Top half of a robot vacuum's dust bin. Origin: the body's centre on the floor; y to the rear, z up.

- Tub rim: z 40, x ±124, front y 37.6, wall 2.5. Its tongue is 1.1 thick, 1.2 high, 1.3 in from outside. Screw bosses: (±114, 50), (±90, 112).
- Hold-down ribs above: z 58.3. Beyond radius 153 the cover is the robot's visible rear, rounded 30 mm, up to about z 68.
- Lid: underside z 58.9, over a foam seal. Knuckles 8 wide at x ±30 turn on 2 × 14 mm pins at y 42.3, z 59.9. Sprung noses at x ±97, y 80 to 84, z 59.9 need catches.
- Filter, 120 wide, y 86 to 95: lifts out upward. Its foam seal bears on the tub's partition, y 97 to 98.6, which must go on up to the roof, with an opening for the air.
- Inlet flap: hangs on a 2.4 mm axle at y 42, z 40, out to x ±60.5. The tub has the lower half of its bearings.
- Release button: 3.5 mm stroke on 5.3 mm posts at (±17, 139), held by washers at z 49; spring 7 mm across at (0, 139), foot at z 51.
- Fan contacts: screws at (±70, 42); two 1.1 mm wires.

50,000 a year.

The cover is handled daily and shows at the rear, so I mould it in PC-ABS with 2.5 mm walls. The roof lies at z 57.5, which leaves 0.8 mm under the hold-down ribs.

The mouth is 176 × 47 mm and reaches back to y 97, so the filter lifts out through it. A recess 0.6 mm deep round it locates the lid's seal.

Four ears carry the hinge pins in 1.98 mm holes, a light press. Two side cores form those holes. Windowed posts beside the mouth catch the lid's noses; the same two cores form their windows.

Two collars, 13 mm tall with 5.55 mm bores, guide the button's posts; their length keeps it from tilting when pressed off centre. A cup between them holds the spring.

Hollow posts let the four screws sit low, at z 42, so short ones reach the tub. The edge is rebated over the tub's tongue with 0.2 mm of gap. Small clips on the roof lead the wires to two holes behind the filter. Their slots are 1.0 mm wide, 0.1 mm tighter than the wires, so they grip; slots of 1.1 mm would squeeze nothing.

The part in FreeCAD (millimetres):

```python
"""Bin cover."""

import math
import FreeCAD as App
import Part
from FreeCAD import Vector

BODY_R = 175
SEAM = 40  # the widest line, where the shells meet
THIN = 2
DRAFT = 0.6
SIDE_R, SIDE_Z = 80, 38  # arc of the upper side
SHOULDER_R, SHOULDER_AT = 30, (145.5, 39.3)  # arc of the rear shoulder
BIN_W, BIN_R, BIN_TIP = 124, 153, 6  # black rear section: half width, inner radius, rounding of its tips
BIG = (6, 2.4, 3.2)
SMALL = (4.8, 1.8, 2.5)


def both(*spots):
    """Each spot on the left and on the right."""
    return [(side * x, y) for side in (1, -1) for x, y in spots]


OUTLET_W = 55
BIN_Y = 37.6
BIN_ROOF = 57.5
BIN_WALL = 2.5
PARTITION_Y = 97
BIN_SCREWS = both((114, 50), (90, 112))
MOUTH = (-88, 88, 50, PARTITION_Y)
HINGE_Y = 42.3
HINGE_Z = 59.9
HINGE_X = 30
HINGE_SEAT = 1.98
SEAL_Z = 56.9
SNAP_X = 96.1
SNAP_Y = (68, 84)
SNAP_W = 4
FILTER_W, FILTER_T, FILTER_Y = 60, 9, PARTITION_Y - 2.1
FLAP_Y = BIN_Y + BIN_WALL + 1.9
CONTACT_X = 70
PAD_SCREW_Y = 42
BUTTON_POSTS, BUTTON_SPRING_Y, COLLAR_Z, COLLAR_TOP, BUTTON_SEAT = both((17, 139)), 139, 49, 62, 65


def rect(x0, x1, y0, y1, r=0, z=0):
    """A rectangular wire at height z, with corners rounded by r."""
    if not r:
        return Part.makePolygon([Vector(x, y, z) for x, y in ((x0, y0), (x1, y0), (x1, y1), (x0, y1), (x0, y0))])
    k = r * (1 - math.sqrt(0.5))
    points = [Vector(x, y, z) for x, y in (
        (x0 + r, y0), (x1 - r, y0), (x1 - k, y0 + k),
        (x1, y0 + r), (x1, y1 - r), (x1 - k, y1 - k),
        (x1 - r, y1), (x0 + r, y1), (x0 + k, y1 - k),
        (x0, y1 - r), (x0, y0 + r), (x0 + k, y0 + k))]
    edges = []
    for i in range(0, 12, 3):
        a, b, mid, c = points[i], points[i + 1], points[i + 2], points[(i + 3) % 12]
        edges += [Part.LineSegment(a, b).toShape(), Part.Arc(b, mid, c).toShape()]
    return Part.Wire(edges)


def grown(sizes, by):
    x0, x1, y0, y1 = sizes
    return x0 - by, x1 + by, y0 - by, y1 + by


def mirrored(x0, x1, y0, y1):
    """The sizes of a rectangle on the right and of its twin on the left."""
    return [(x0, x1, y0, y1), (-x1, -x0, y0, y1)]


def slope(z0, z1, draft=DRAFT):
    return abs(z1 - z0) * math.tan(math.radians(draft))


def drafted(sizes, z0, z1, draft=DRAFT, r=0):
    """A rectangle drawn from z0 to z1; it narrows toward z1, or widens with a negative draft."""
    start = rect(*sizes, r, z0)
    if not draft:
        return Part.Face(start).extrude(Vector(0, 0, z1 - z0))
    d = slope(z0, z1, draft)
    end = rect(*grown(sizes, -d), r - d if r else 0, z1)
    return Part.makeLoft([start, end], True, True)


def rods(spots, d, z0, z1, draft=DRAFT):
    """Round posts or bores; their seams lie at the front."""
    solids = []
    for x, y in spots:
        base = Vector(x, y, z0)
        if draft:
            rod = Part.makeCone(d / 2, d / 2 - slope(z0, z1, draft), z1 - z0, base)
        else:
            rod = Part.makeCylinder(d / 2, z1 - z0, base)
        solids.append(rod.rotated(base, Vector(0, 0, 1), -90))
    return solids


def pin(d, y, z, x0, x1):
    """A cylinder along x."""
    return Part.makeCylinder(d / 2, x1 - x0, Vector(x1, y, z), Vector(-1, 0, 0))


def side_r(z, under=0):
    return BODY_R - SIDE_R + math.sqrt((SIDE_R - under) ** 2 - (z - SIDE_Z) ** 2)


def rear_skin(under=0):
    """The rear shoulder, as a body of revolution; its seam lies at the front."""
    r, (x, z), low = SHOULDER_R - under, SHOULDER_AT, SEAM - bool(under)

    def at(radius, height):
        return Vector(0, -radius, height)

    shoulder = Part.Arc(at(x, z + r), at(x + r * 0.6, z + r * 0.8), at(side_r(47, under), 47))
    side = Part.Arc(*[at(side_r(h, under), h) for h in (47, 43, low)])
    rest = Part.makePolygon([at(side_r(low, under), low), at(0, low), at(0, z + r), at(x, z + r)])
    section = Part.Wire([shoulder.toShape(), side.toShape()] + rest.Edges)
    return Part.Face(section).revolve(Vector(0, 0, 0), Vector(0, 0, 1), 360)


def low_plan(gap, z):
    """The area in front of the black rear section, from above."""
    half, radius, tip = BIN_W - gap, BIN_R + gap, BIN_TIP - gap
    # centre of the rounded tip
    cx = BIN_W - BIN_TIP
    cy = math.sqrt((BIN_R + BIN_TIP) ** 2 - cx ** 2)
    turn = math.atan2(-cy, -cx)
    mx, my = cx + tip * math.cos(turn / 2), cy + tip * math.sin(turn / 2)
    tx, ty = cx + tip * math.cos(turn), cy + tip * math.sin(turn)
    front = Part.makePolygon([Vector(x, y, z) for x, y in (
        (-half, cy), (-150, cy), (-150, 20), (150, 20), (150, cy), (half, cy))])
    right = Part.Arc(Vector(half, cy, z), Vector(mx, my, z), Vector(tx, ty, z))
    rear = Part.Arc(Vector(tx, ty, z), Vector(0, radius, z), Vector(-tx, ty, z))
    left = Part.Arc(Vector(-tx, ty, z), Vector(-mx, my, z), Vector(-half, cy, z))
    return Part.Wire(front.Edges + [right.toShape(), rear.toShape(), left.toShape()])


BUTTON_SPRING = (7, 0.6, BUTTON_SEAT - COLLAR_Z - THIN, 18, 6)
FLAP_RIBS = mirrored(OUTLET_W + 2.6, OUTLET_W + 4.2, BIN_Y + 1, FLAP_Y + 3)


def bin_body(inset, z0, z1, draft=DRAFT):
    sizes = (-BIN_W + inset, BIN_W - inset, BIN_Y + inset, 200 - inset * 0)
    return drafted(sizes, z0, z1, draft, 4 - inset)


def rim_band(outer, inner, z0, z1):
    """A band round the bin's seam, between two depths in its wall."""
    outside, inside = [
        bin_body(inset, z0, z1, 0).common(Part.makeCylinder(BODY_R - inset, z1 - z0, Vector(0, 0, z0)))
        for inset in (outer, inner)]
    return outside.cut(inside)


def filter_guides(play):
    """They hold the filter against its seal."""
    face = FILTER_Y - FILTER_T - play
    return (mirrored(FILTER_W - 3, FILTER_W + 1.8, face - 1.3, face)
            + mirrored(FILTER_W + 0.5, FILTER_W + 1.8, face - 1.3, PARTITION_Y + 1))


def cover_shape(inset=0):
    """The bin's cover: a low box under the top shell, and the shoulder behind it."""
    whole = rear_skin(inset).common(bin_body(inset, SEAM - bool(inset), 80))
    roof, top = BIN_ROOF - inset, 72
    low = Part.makeLoft([low_plan(inset, roof), low_plan(inset + slope(roof, top), top)], True, True)
    return whole.cut(low)


def hinge_bores(d, reach):
    return [pin(d, HINGE_Y, HINGE_Z, x0, x1) for x0, x1 in ((HINGE_X - 8, reach), (-reach, -HINGE_X + 8))]


def catch_windows(reach):
    """The lid's noses snap into these."""
    return [drafted(sizes, BIN_ROOF, HINGE_Z + 0.6, 0)
            for sizes in mirrored(SNAP_X, reach, SNAP_Y[1] - SNAP_W - 0.4, SNAP_Y[1] + 0.4)]


def hinge_ear(x):
    section = Part.makePolygon([Vector(x - 2, y, z) for y, z in (
        (HINGE_Y - 2.6, under), (HINGE_Y + 2.6, under),
        (HINGE_Y + 2.5, HINGE_Z + 2.4), (HINGE_Y - 2.5, HINGE_Z + 2.4), (HINGE_Y - 2.6, under))])
    ear = Part.Face(section).extrude(Vector(4, 0, 0))
    top = [e for e in ear.Edges if e.CenterOfMass.z > HINGE_Z + 2.3 and e.BoundBox.XLength > 1]
    return ear.makeFillet(2.2, top).common(drafted((x - 1, x + 1, 30, 50), under, 70))


WIRE_HOLES, WIRE_CLIPS = both((100, 105)), (56, 74)

under = BIN_ROOF - 1
cover = cover_shape().cut(cover_shape(BIN_WALL))
partition = (-BIN_W + 1, BIN_W - 1, PARTITION_Y, PARTITION_Y + 1.6)
cover = cover.fuse([drafted(sizes, SEAM, under, -DRAFT) for sizes in [partition] + FLAP_RIBS])
cover = cover.cut([
    drafted((-OUTLET_W, OUTLET_W, PARTITION_Y - 1, PARTITION_Y + 3), SEAM, BIN_ROOF - 5),
    drafted(MOUTH, BIN_ROOF - BIN_WALL, BIN_ROOF, 0, 3),
    drafted(grown(MOUTH, 4.3), SEAL_Z, BIN_ROOF, 0, 5.3),
])
cover = cover.fuse([drafted(sizes, SEAM, under, -DRAFT) for sizes in filter_guides(0.27)]).removeSplitter()
cover = cover.cut(rim_band(1.1, BIN_WALL + 0.1, SEAM, SEAM + 1.4))
cover = cover.cut(pin(2.8, FLAP_Y, SEAM, -OUTLET_W - 5, OUTLET_W + 5))

cover = cover.fuse(rods(BIN_SCREWS, 9.4, SEAM, under, -DRAFT))
cover = cover.cut(rods(BIN_SCREWS, 6.2, SEAM + THIN, BIN_ROOF, -DRAFT))
cover = cover.cut(rods(BIN_SCREWS, BIG[2], SEAM, BIN_ROOF, 0))
cover = cover.fuse(rods(BUTTON_POSTS, 8.8, COLLAR_Z, under, -DRAFT))
cover = cover.fuse(rods(BUTTON_POSTS, 8.8, BIN_ROOF, COLLAR_TOP))
cover = cover.cut(rods(BUTTON_POSTS, 5.55, COLLAR_Z, COLLAR_TOP, -DRAFT))
cover = cover.fuse(rods([(0, BUTTON_SPRING_Y)], 11, COLLAR_Z, under, -DRAFT))
cover = cover.cut(rods([(0, BUTTON_SPRING_Y)], BUTTON_SPRING[0] + 0.6, COLLAR_Z + THIN, BIN_ROOF, -DRAFT))
cover = cover.fuse(rods(both((CONTACT_X, PAD_SCREW_Y)), SMALL[0] + 0.8, BIN_ROOF - 8.5, under, -DRAFT))
cover = cover.cut(rods(both((CONTACT_X, PAD_SCREW_Y)), SMALL[1], BIN_ROOF - 7, BIN_ROOF, 0))
cover = cover.cut(rods(WIRE_HOLES, 1.3, BIN_ROOF - BIN_WALL, BIN_ROOF, 0))

# slots of 1.0 grip the 1.1 wires
clips = [Part.makeBox(1.2, 4, 1.8, Vector(x + side * 1.1 - 0.6, y - 2, BIN_ROOF))
         for x, _ in WIRE_HOLES for side in (1, -1) for y in WIRE_CLIPS]
ears = [side * (HINGE_X + way * 5.3) for side in (1, -1) for way in (1, -1)]
catches = mirrored(SNAP_X + 0.2, SNAP_X + 2.2, SNAP_Y[1] - SNAP_W - 2.2, SNAP_Y[1] + 2.2)
cover = cover.fuse(clips)
cover = cover.fuse([hinge_ear(x) for x in ears])
cover = cover.fuse([drafted(sizes, under, HINGE_Z + 2.2) for sizes in catches])
cover = cover.cut(hinge_bores(HINGE_SEAT, HINGE_X + 8) + catch_windows(SNAP_X + 3))

result = cover.removeSplitter()
Part.show(result)
```
